- Spacer on the M6 rods that hold down a filter chamber's lid. Each rod carries two, one above the other.
- Heights from the chamber's floor. A nut's top lies at 5.2, and the lid's underside must stop at 178.
- Between the two spacers lies a washer, 1.6 thick, with its underside at 90.8. A spring, bore 13, pushes up against it.
- A shaking frame with a 12 mm hole moves along the lower spacer.
- The lid has 6.6 mm holes and must not slip over the upper one.
- A person sitting on the machine puts 500 N on each rod's stack.
- Dry and clean air.
- Four per machine: 6,000 a year.

Only the length needs care, so I saw it from precision steel tube and turn nothing. From 5.2 to 178 mm, less the washer, leaves 171.2 mm. Two equal spacers of 85.6 mm put the washer at exactly the height asked for, so one part serves all four places.

The tube is 10 mm outside with a 1.5 mm wall. The 7 mm bore slides over the M6 thread. The outside leaves 1 mm all round in the shaking frame and 1.5 mm inside the spring, and it is too wide for the lid's hole.

Its section is 40 mm², so 500 N make 12.5 MPa. Plastic tube would creep under the tightened nut, and the seal above would slowly be squeezed further.

After sawing, the pieces are tumbled to take off the burrs, which would scrape the rod and tilt the stack. Then they are zinc plated.

CAD program (CadQuery, mm):

```python
"""Rod sleeve. Its lower end lies on z = 0. The heights below are counted from the ground under the machine: ROOF_Z is the chamber's floor, SLEEVE_Z the nut's top and COVER_Z the lid's underside."""

import cadquery as cq

TAPPED = 4
FRAME_TOP = 387
ROOF_Z = FRAME_TOP + TAPPED
SEAL_GAP = 7
BOX_TOP = 562
COVER_Z = BOX_TOP + SEAL_GAP
SLEEVE_Z = ROOF_Z + 5.2
SLEEVE_D, SLEEVE_WALL, SLEEVE_L = 10, 1.5, (COVER_Z - SLEEVE_Z - 1.6) / 2  # two on each rod, with a washer between: the stop of the box cover

sleeve = (
    cq.Workplane("XY")
    .circle(SLEEVE_D / 2)
    .circle(SLEEVE_D / 2 - SLEEVE_WALL)
    .extrude(SLEEVE_L)
)

result = sleeve
```
